People look at their cultures through this inner door pane without letting the incubator's gas out. Positions are from the middle of the chamber's mouth.

- Covers a mouth of 490 × 665 mm with 20 mm corners. A soft gasket lip touches it within 7 mm outside the mouth's edge, all the way round.
- Hinges clamp it through four nylon sleeves of 5.9 mm diameter, 222 mm to one side, at heights of ±234 and ±256 mm.
- The latch passes through it on a 7.8 mm spigot, 222 mm to the other side at mid-height.
- Hinge brackets and the latch's keeper stand 255 mm from the middle on either side.
- The gasket pushes with about 45 N in all; the latch takes half of it. The corners must stay on the gasket.
- Opened about ten times a day by hand, and must not break into sharp pieces.
- 10 to 50 °C inside, wet; wiped with 70% ethanol.
- 3,000 a year.

The pane has to stay clear after years of ethanol and be safe in a busy lab, so it is soda-lime glass, toughened. Toughened glass can't be drilled, so it is cut and drilled first. Left sharp, its edges could cut a hand, and chips in them could crack the pane in the furnace. So the outline and the holes' rims are ground to a bevel of 0.5 mm before toughening.

It measures 506 × 681 mm, which overlaps the mouth by 8 mm all round. Inside the bevel 7.5 mm of that is flat, and covers the gasket's 7 mm band. Corners of 28 mm are the mouth's 20 mm plus the same 8 mm, so the overlap stays even there. At the sides 2 mm remain to the hinge brackets and the keeper.

The latch holds one side at mid-height only, so the glass's own stiffness must keep the corners on the gasket. It is 5 mm thick. A 3 mm pane would bend (5/3)³ = 4.6 times as far.

Four 6 mm holes take the hinge sleeves and one of 8 mm takes the latch's spigot, so only nylon and the spigot touch the holes' walls. Every hole's rim, bevel included, is at least 26.5 mm from the edge, over five thicknesses.

The model, in CadQuery:

```python
"""Glass pane of the inner door, in its place in the incubator.

x = 0 is the middle of the width, y = 0 the incubator's back panel and z = 0 the surface it stands on.
The middle of the chamber's mouth is at x = 0, z = CH_Z; +y points out of the mouth.
"""

import cadquery as cq

CH_Z = 497.5
GLASS_W, GLASS_H, GLASS_T, GLASS_R, GLASS_Y = 506, 681, 5, 28, 566
GLASS_BEVEL = 0.5  # on the outline and the holes' rims, ground before toughening
PIVOT_Z = (CH_Z - 245, CH_Z + 245)
CLAMP_X = 222
CLAMP_HOLE = 6
LATCH_HOLE = 8
LATCH_X = -222
SIDES = (-1, 1)

CLAMP_SCREWS = [(CLAMP_X, z + v * 11) for z in PIVOT_Z for v in SIDES]
LATCH = (LATCH_X, CH_Z)

glass = (
    cq.Workplane("XZ", origin=(0, GLASS_Y, 0))
    .moveTo(0, CH_Z)
    .rect(GLASS_W, GLASS_H)
    .extrude(-GLASS_T)
    .edges("|Y")
    .fillet(GLASS_R)
    .pushPoints(CLAMP_SCREWS)
    .hole(CLAMP_HOLE)
    .pushPoints([LATCH])
    .hole(LATCH_HOLE)
    .faces("|Y")
    .edges()
    .chamfer(GLASS_BEVEL)
)

result = glass
```
